This is the body of an electric cylinder; it joins two 46 mm square heads whose faces stand 230 mm apart, and guides the piston. Each head has a 31.94 mm spigot, 5 mm long, and four M6 screws on a 32.5 mm square that reach up to 15 mm in and together carry 3,200 N either way. The rear head's screws go in dry and also carry the protective earth to the barrel. The piston's guide strip is 31.92 mm across, and two opposed slides, 6 mm wide and reaching 18 mm from the axis above and below, must be kept from turning under 2.3 Nm. Sensors need a T-slot in each side (5 mm mouth, 6.5 mm inside, 4.6 mm deep), and a hinge needs channels above and below (12 mm mouth, 13.5 mm inside, 3 mm deep). An M8x1 plug gives access to a grease nipple 106.5 mm from the front face and 4 mm above the axis. 400 are needed a year.

Everything but the ends and the plug hole is constant along the length, so I extrude it in 6063-T6, with slots, channels, keyways and four 5 mm screw holes in the die. An extruded bore is not true enough for 0.08 mm of running play, so it is calibrated to 32 mm afterwards. The keyways are 6.1 mm wide and reach 18.2 mm from the axis, which leaves 1.8 mm to the channel floors. The slides have only 0.1 mm of play across them, and an extruded width can be 0.15 mm out, so the die leaves 0.3 mm of stock on the keyways' walls and floors, and they are broached to size once the bore is calibrated. The sensor slots sit 6.5 mm off centre and leave 2.7 mm to the bore. On the plug's side the slot lies below the axis, clear of the 8 mm hole.

Both ends are milled in one set-up, so that the heads seat parallel, and tapped M6 18 mm deep, 3 mm beyond the longest screw. The section is about 1,000 mm², so 3,200 N gives only 3 MPa. The bore's edges have 0.5 mm chamfers to lead in the spigots. The barrel is anodised with its threads masked, so that the rear screws meet bare metal and earth it.

The part in build123d (millimetres):

```python
"""Barrel."""

from build123d import *

STROKE, EXTENDED = 150, 70
OVERTRAVEL = 4  # from each end of the stroke to its buffer
LEAD_IN = 0.5
PITCH = {2: 0.4, 2.5: 0.45, 3: 0.5, 4: 0.7, 5: 0.8, 6: 1}
BODY, BODY_R = 46, 6
TIE_SQUARE = 32.5
TIE_D = 6
CHANNEL_MOUTH, CHANNEL_W, CHANNEL_DEPTH = 12, 13.5, 3
SLOT_MOUTH, SLOT_W, SLOT_DEPTH, SLOT_OFFSET = 5, 6.5, 4.6, 6.5  # T-slot for cylinder sensors
SLOT_LIP, SLOT_R = 1.2, 0.3
BARREL_L = 230
BORE = 32
KEYWAY_W, KEYWAY_TO = 6.1, 18.2
TIE_DEPTH = 18
PORT_D, PORT_OFFSET = 8, 4  # greasing port on the +X side, with +Y up
SPIGOT_L = 5
BUFFER_SEAT_L = 3
BUFFER_L = 5
BUFFER_OUT = SPIGOT_L - BUFFER_SEAT_L + BUFFER_L
REAR_SHOWN = 13
NUT_L = 24
NUT_SEAT_AT = BARREL_L - 2 * (BUFFER_OUT + OVERTRAVEL) - STROKE - NUT_L
NIPPLE_AT = 20.5
TIES = [(a * TIE_SQUARE / 2, b * TIE_SQUARE / 2) for a, b in ((1, 1), (-1, 1), (-1, -1), (1, -1))]
REAR_HEAD_X = -REAR_SHOWN
BARREL_X = FRONT_HEAD_X = REAR_HEAD_X - BARREL_L
NUT_X = REAR_HEAD_X - BUFFER_OUT - OVERTRAVEL - NUT_L - EXTENDED
PISTON_X = NUT_X - NUT_SEAT_AT
PORT_AT = PISTON_X + NIPPLE_AT + EXTENDED - STROKE / 2 - BARREL_X  # over the nipple at mid-stroke


def boss(d, z0, z1, mode=Mode.ADD):
    with Locations((0, 0, (z0 + z1) / 2)):
        Cylinder(d / 2, abs(z1 - z0), mode=mode)


def bore(d, z0, z1):
    boss(d, z0, z1, Mode.SUBTRACT)


def rims(part, *circles):
    """The round edges about the axis, each given as (diameter, z)."""
    return [e for e in part.edges().filter_by(GeomType.CIRCLE) for d, z in circles
            if abs(e.radius - d / 2) < 1e-4 and (e.arc_center - Vector(0, 0, z)).length < 1e-4]


def plain_section():
    with BuildSketch() as section:
        RectangleRounded(BODY, BODY, BODY_R)
    return section.sketch


def slotted_section():
    """Channels for a mid-body hinge above and below, and a sensor slot in each side."""
    with BuildSketch() as section:
        add(plain_section())
        for turn in (0, 180):
            with Locations(Rot(Z=turn) * Pos(0, BODY / 2)):
                Rectangle(CHANNEL_MOUTH, 2 * CHANNEL_DEPTH, mode=Mode.SUBTRACT)
                with Locations((0, -(CHANNEL_DEPTH + SLOT_LIP) / 2)):
                    Rectangle(CHANNEL_W, CHANNEL_DEPTH - SLOT_LIP, mode=Mode.SUBTRACT)
            with Locations(Rot(Z=turn) * Pos(-BODY / 2, SLOT_OFFSET)):
                Rectangle(2 * SLOT_DEPTH, SLOT_MOUTH, mode=Mode.SUBTRACT)
                with Locations(((SLOT_DEPTH + SLOT_LIP) / 2, 0)):
                    Rectangle(SLOT_DEPTH - SLOT_LIP, SLOT_W, mode=Mode.SUBTRACT)
        fillet([v for v in section.vertices() if min(abs(v.X), abs(v.Y)) < TIE_SQUARE / 2], SLOT_R)
    return section.sketch


def bore_section(stock=0):
    """The barrel's bore with the two keyways of the slides."""
    with BuildSketch() as section:
        Circle(BORE / 2 - stock)
        RectangleRounded(KEYWAY_W - 2 * stock, 2 * (KEYWAY_TO - stock), SLOT_R)
    return section.sketch


with BuildPart() as barrel:
    extrude(slotted_section(), BARREL_L)
    bore(BORE, 0, BARREL_L)
    chamfer(rims(barrel, (BORE, 0), (BORE, BARREL_L)), LEAD_IN)
    extrude(bore_section(), BARREL_L, mode=Mode.SUBTRACT)
    with Locations(*TIES):
        bore(TIE_D - PITCH[TIE_D], 0, BARREL_L)
        bore(TIE_D, 0, TIE_DEPTH)
        bore(TIE_D, BARREL_L - TIE_DEPTH, BARREL_L)
    with Locations(Pos(0, PORT_OFFSET, PORT_AT) * Rot(Y=90)):
        bore(PORT_D, 0, BODY / 2)

result = barrel.part
```
